- One of four posts that hang a payload frame under a drone's body.
- Datum: top face of the frame's rail, z up.
- Rail: 1.9 mm aluminium, with a 3.2 mm hole on the post's axis.
- Body floor: 2 mm of plastic from z = 27.5 to 29.5, with a 5.3 mm hole.
- Above the floor, at z = 29.5, lies an aluminium tray 1.5 mm thick with a 3.2 mm hole.
- The load must go into the tray. The plastic floor must not be clamped, since it would creep and the joint would loosen.
- Load: 12 N down on each post in a 3 g landing with 1.6 kg aboard.
- Outdoors; 4,000 posts a year.

A round part with threads on its axis is a turning job. Aluminium 6061 is ample for 12 N.

The key feature is the neck at the top: 5 mm across and 2.2 mm long, it passes through the floor's hole to bear on the tray. The screw from above then clamps metal to metal, with the 7.5 mm shoulder below clear of the plastic.

A neck just as long as the floor is thick wouldn't be sure to do that. A moulded floor can come out 0.1 mm thicker: the shoulder of a 2 mm neck then clamps the plastic and the neck misses the tray by 0.1 mm. At 2.2 mm, ±0.05, the neck leaves at least 0.05 mm between shoulder and floor. The extra length is gained by setting the shoulder lower, at z = 27.3, so the whole post stays 29.5 mm long and fits between rail and tray.

Both ends are tapped M3, 6 mm deep. The neck keeps a 1 mm wall round its thread, or 12.6 mm², so 12 N means about 1 MPa.

Between the threads the post narrows in a smooth curve to 4.6 mm. It is solid there, and its 16.6 mm² is still more than the neck has, so the waist saves mass without becoming the weak place. A 7.5 mm foot gives the rail a broad seat.

The model, in CadQuery:

```python
"""Frame post."""

import cadquery as cq

TUB_FLOOR = 2
POST_H = 27.5  # from the rail to the body's floor
POST_D = 7.5
POST_WAIST = 4.6
POST_NECK = 5  # it passes the body's floor to bear on the tray
POST_NECK_L = 2.2  # +-0.05; longer than the floor is thick, so that the screw clamps no plastic

POST_FOOT, POST_THREAD, POST_TOP = 4, 6, POST_H + TUB_FLOOR

r = POST_D / 2
post = (
    cq.Workplane("XZ")
    .moveTo(r, POST_FOOT)
    .lineTo(r, 0)
    .lineTo(0, 0)
    .lineTo(0, POST_TOP)
    .lineTo(POST_NECK / 2 - 0.3, POST_TOP)
    .lineTo(POST_NECK / 2, POST_TOP - 0.3)
    .lineTo(POST_NECK / 2, POST_TOP - POST_NECK_L)
    .lineTo(r, POST_TOP - POST_NECK_L)
    .lineTo(r, POST_H - POST_FOOT)
    .threePointArc((POST_WAIST / 2, POST_H / 2), (r, POST_FOOT))
    .close()
    .revolve(360, (0, 0, 0), (0, 1, 0))
)
post = post.faces("<Z").workplane(origin=(0, 0, 0)).cboreHole(2.5, 3, POST_THREAD, depth=POST_THREAD + 2)
post = post.faces(">Z").workplane(origin=(0, 0, 0)).cboreHole(2.5, 3, POST_THREAD, depth=POST_THREAD + 2)

result = post
```
